A small chain saw rides up a palm on a robot, close to the bark. Its sprocket needs a guard. Take the carrier plate's face as z = 0, the sprocket's axis as x = 0 and the bar along x.

- The carrier's outline is 25 mm in radius round the sprocket and 12 mm round x = 47, with the tip cut off square at x = 54.
- The bar lies from z = 2.5 to 5.5. Two M5 screws at x = 24 and 47 clamp it, and should clamp this part too without working loose.
- The chain runs from z = 1.8 to 6.2, within 18 mm of the sprocket's axis, and leaves along the bar.
- The sprocket's screw head reaches z = 9.
- Bark begins at z = 22.
- Wet chips, vibration, knocks. 1,500 a year.

The guard follows the carrier's teardrop, so no edge stands out to catch bark. Only its tip stays round where the carrier is cut off: it reaches nearly 5 mm further, to almost x = 59, but there it lies over the bar, which is wider. Glass-filled polyamide with 2.2 mm walls takes the knocks.

Plastic under a clamped screw creeps, and then the bar would come loose. So the two bosses have 7.92 mm bores for pressed-in steel sleeves of 8 mm, and the screws clamp steel on steel. The bosses end on the bar at z = 5.5.

The flat top lies at z = 12. Over the sprocket it rises in two shallow steps to z = 14, which leaves nearly 3 mm above the screw's head and 8 mm to the bark. From x = 8 onward the side walls are cut away up to z = 7.7, so the chain leaves with 1.5 mm above it and chips fall out. Behind that, the wall reaches down to the carrier and closes the sprocket's round end. The sides have 3° of draft, and the mould parts at the rim.

The model, in FreeCAD:

```python
"""Sprocket cover."""

import math
import FreeCAD as App
import Part
from FreeCAD import Vector

PIN_DRAFT = 0.6
SMALL_CORNER_R = 1
ROOT_R = 0.8
PLASTIC_PRESS = 0.08
CARRIER_T = 4.5
CARRIER_PAD = 7
CARRIER_R = (25, 12)
BAR_T = 3
BAR_SCREWS = (24, 47)
BAR_SLEEVE = 8
CHAIN_W = 4.4
GUARD_H, GUARD_DOME = 6.5, [(34, 1), (20, 2)]  # its two steps: diameter, rise


def tan(degrees):
    return math.tan(math.radians(degrees))


def oblong(middle, width, height, z):
    points = [Vector(middle[0] + a * width / 2, middle[1] + b * height / 2, z) for a, b in ((-1, -1), (1, -1), (1, 1), (-1, 1))]
    return Part.makePolygon(points + points[:1])


def drafted(middle, width, height, start, end, draft):
    """The oblong at start, drawn out to end; a positive draft narrows it."""
    by = abs(end - start) * tan(draft)
    return Part.makeLoft([oblong(middle, width, height, start), oblong(middle, width - 2 * by, height - 2 * by, end)], True, True)


def peg(d, start, end, draft):
    """A boss or a core pin that is d across at its end and widens toward its start."""
    length = end - start
    return Part.makeCone(d / 2 + length * tan(draft), d / 2, length, Vector(0, 0, start))


def boss(x, d, floor, end):
    """A peg that hangs from a floor down to its end, with a radius round its foot."""
    foot = d / 2 + (floor - end) * tan(PIN_DRAFT)
    rim = Vector(x + foot + 1, 0, floor + 0.05)
    corner = Vector(x + foot, 0, floor)
    tip = Vector(x + d / 2, 0, end)

    come = (corner - rim).normalize()
    go = (tip - corner).normalize()
    turn = come.getAngle(go)
    reach = ROOT_R * math.tan(turn / 2)
    arc_start = corner - come * reach
    arc_end = corner + go * reach
    crest = corner + (go - come).normalize() * (ROOT_R * (1 / math.cos(turn / 2) - 1))

    sides = Part.makePolygon([
        arc_start,
        rim,
        Vector(x + foot + 1, 0, floor + 0.5),
        Vector(x, 0, floor + 0.5),
        Vector(x, 0, end),
        tip,
        arc_end,
    ])
    arc = Part.Arc(arc_end, crest, arc_start).toShape()
    profile = Part.Face(Part.Wire(sides.Edges + [arc]))
    return profile.revolve(Vector(x, 0, 0), Vector(0, 0, 1), 360)


def teardrop(r0, r1, length, z):
    """The outline round a circle on the z axis and another along x."""
    lean = math.asin((r0 - r1) / length)
    a = Vector(r0 * math.sin(lean), r0 * math.cos(lean), z)
    b = Vector(length + r1 * math.sin(lean), r1 * math.cos(lean), z)
    c, d = Vector(b.x, -b.y, z), Vector(a.x, -a.y, z)
    return Part.Wire([
        Part.LineSegment(d, c).toShape(),
        Part.Arc(c, Vector(length + r1, 0, z), b).toShape(),
        Part.LineSegment(b, a).toShape(),
        Part.Arc(a, Vector(-r0, 0, z), d).toShape(),
    ])


def fillet_top(solid, radius):
    top = max(solid.Faces, key=lambda f: f.CenterOfMass.z)
    return solid.makeFillet(radius, top.Edges)


GUARD_SEAT = CARRIER_PAD - CARRIER_T + BAR_T
GUARD_TOP = GUARD_SEAT + GUARD_H


def tapering_drop(by, low, high, draft):
    sections = [teardrop(*[r - by - (z - low) * tan(draft) for r in CARRIER_R], BAR_SCREWS[1], z) for z in (low, high)]
    return Part.makeLoft(sections, True, True)


def sprocket_cover_skin():
    skin = fillet_top(tapering_drop(0, 0, GUARD_TOP, 3), 2)
    skin = skin.fuse([peg(d, GUARD_TOP - 0.1, GUARD_TOP + rise, 45) for d, rise in GUARD_DOME]).removeSplitter()
    for x in BAR_SCREWS:
        skin = skin.cut(Part.makeCylinder((BAR_SLEEVE - PLASTIC_PRESS) / 2, GUARD_H + 2, Vector(x, 0, GUARD_SEAT - 1)))
    return skin


def sprocket_cover_hollow():
    hollow = fillet_top(tapering_drop(2.2, -1, GUARD_TOP - 2.2, 3), SMALL_CORNER_R)
    hollow = hollow.fuse([peg(d - 3, GUARD_TOP - 2.3, GUARD_TOP - 2.2 + rise, 45) for d, rise in GUARD_DOME]).removeSplitter()
    hollow = hollow.fuse(drafted((45, 0), 74, 60, -1, GUARD_SEAT + CHAIN_W / 2, 5)).removeSplitter()  # where the chain comes out
    for x in BAR_SCREWS:
        hollow = hollow.cut(boss(x, BAR_SLEEVE + 4.4, GUARD_TOP - 2.2, GUARD_SEAT))
    return hollow


result = sprocket_cover_skin().cut(sprocket_cover_hollow())
Part.show(result)
```
